A roller bearing sits above an oil bath and is packed with grease. Please design the piece under it that keeps the grease in and thrown oil out.

Take the top face of the gear below as zero. The bearing's lower face is at 4 mm, flush with the housing round it. The bearing has a 30 mm bore, an inner ring about 40 mm across and a 62 mm outside; the housing's boss is 84 mm across. Shaft, gear and inner ring turn together at up to 800 rpm relative to the outer ring and housing. The housing is part of the oil-filled drum, which itself turns at up to 80 rpm. At that speed it throws its oil outward, over most of the bearing, which sits 195 mm from the drum's axis. For a tool change the machine is tipped back, and the oil then stands over the bearing in most positions of the drum. The shaft is 30 mm. The piece also has to pass the axial position from gear to inner ring. Quantity: 300 a year.

The piece must touch the inner ring and nothing else above it, so it turns with the shaft. A raised land of 38 mm, inside the ring's 40 mm, brings the height to the full 4 mm. The rest is 3.5 mm thick and runs 0.5 mm below the outer ring and the housing.

That narrow gap holds the grease without a rubbing lip while the machine is upright and the drum stands still or turns slowly. It is no seal against oil that covers it. At 80 rpm the outward pull at 195 mm is 1.4 times gravity, and the oil lies over most of the gap; with the machine tipped back it does so again. Oil can then seep in, thin the grease and wash some of it out, so the plate alone misses the need to keep thrown oil out. The bearing must therefore be packed with a grease that mixes safely with the gear oil, so that the oil that gets in lubricates the rollers too, and a shaft seal above it must keep the oil in the drum. The outside is 70 mm, so the gap runs on 4 mm past the bearing's 62 mm and covers the joint between ring and housing. While the plate is clear of the oil, drops that land on it are flung off its rim.

The bore is 30.1 mm, which slides over the shaft; gear and bearing clamp the plate. I turn it from C45 bar, with bore, land and running face in one setting so that the gap stays even.

The model, in CadQuery:

```python
"""Grease plate. It turns with the pinion shaft, and keeps the grease in the roller bearing above it."""

import cadquery as cq

GEAR_Z = 146
TOP_BEARING_Z = 180
FACE = 30
GEAR_BORE = 30

height = TOP_BEARING_Z - GEAR_Z - FACE
plate = (
    cq.Workplane("XY")
    .circle(70 / 2)
    .extrude(height - 0.5)
    .edges(">Z")
    .chamfer(0.5)
    .faces(">Z")
    .workplane()
    .circle(38 / 2)
    .extrude(0.5)
    .faces(">Z")
    .workplane()
    .hole(GEAR_BORE + 0.1)
    .faces(">Z")
    .edges(cq.selectors.RadiusNthSelector(0))
    .chamfer(0.3)
)

result = plate
```
